A rail-borne machine needs a last safeguard at each end of its track: a fixed cam that pushes in the plunger of a limit switch on the machine and so cuts its drives.

Measure from the rail beam's middle and underside. The cam stands on the beam's lower flange, whose upper face is 11 mm up and whose edge is 73 mm out. The plunger points down, 155 mm out. Its roller is 20 mm across and 6 wide, and its lowest point at rest is 235 mm up. Press it in by 5 mm; its stroke is 8. The machine wanders 1 mm sideways.

The plunger must stay pressed for 400 mm of travel. The machine may arrive at 1.7 m/s, and its guides sweep the space up to 127 mm from the beam's middle. Outdoors, wet ore dust. Six a year, and the same part should serve both ends.

The job is to hold an edge 240 mm above the beam's underside, 155 mm out, for 400 mm. At six a year, one laser-cut and folded piece of 10 mm S235 does it.

The foot lies on the flange and overlaps it by 43 mm for welding. The upright's inner face stands 150 mm out, which leaves 23 mm to the passing guides. The roller runs on the sheet's edge: 10 mm under a 6 mm roller leaves 2 mm each side, against 1 mm of wander.

The level edge is 400 mm long. At each end a ramp falls 14 mm in 40, about 19 degrees, so the roller is pushed up rather than struck from the side. The ramp starts 9 mm below the resting roller. Ramps at both ends make the piece symmetrical, so it fits either end of the track. The fold has an inside radius of 12 mm.

CAD program (build123d, mm):

```python
"""Final cam.

x = 0 is the rail beam's middle, and the cam stands on its -x side. z = 0 is the upper face of the lower flange, 11 above the beam's underside.
"""

from build123d import *

UB_FLANGE = 11
BUFFER_STROKE = 300
FINAL = 100
FINAL_L = FINAL + BUFFER_STROKE
FINAL_X = 155
FINAL_TOP = 240
FINAL_T = 10
FINAL_RAMP = (40, 14)


def outline(*points):
    """A polygon as a face, whichever way round it is given."""
    points = [Vector(p) for p in points]
    anticlockwise = sum(a.cross(b).Z for a, b in zip(points, points[1:] + points[:1])) > 0
    return Face(Wire.make_polygon(points if anticlockwise else points[::-1]))


def folded(points, t, r):
    """Section of a sheet that runs through points, with its thickness on the left and bends of inside radius r."""
    points = [Vector(p) for p in points]
    ways = [(b - a).normalized() for a, b in zip(points, points[1:])]
    lefts = [Vector(-w.Y, w.X) for w in ways]
    beside = [p + (a + b) * (t / (1 + a.dot(b))) for p, a, b in zip(points, lefts[:1] + lefts, lefts + lefts[-1:])]
    face = outline(*points, *beside[::-1])
    for k in range(1, len(points) - 1):
        outer, inner = (points[k], beside[k]) if ways[k - 1].cross(ways[k]).Z > 0 else (beside[k], points[k])
        for corner, radius in ((outer, r + t), (inner, r)):
            face = face.fillet_2d(radius, [face.vertices().sort_by_distance(corner)[0]])
    return face


top, (run, rise) = FINAL_TOP - UB_FLANGE, FINAL_RAMP
with BuildPart() as cam:
    with BuildSketch(Plane.XZ):
        add(folded([(-FINAL_X - FINAL_T / 2, top), (-FINAL_X - FINAL_T / 2, 0), (-30, 0)], FINAL_T, FINAL_T + 2))
    extrude(amount=FINAL_L / 2 + run, both=True)
    with BuildSketch(Plane.YZ):
        add([outline((s * FINAL_L / 2, top), (s * (FINAL_L / 2 + run), top), (s * (FINAL_L / 2 + run), top - rise)) for s in (-1, 1)])
    extrude(amount=-2 * FINAL_X, mode=Mode.SUBTRACT)

result = cam.part
```
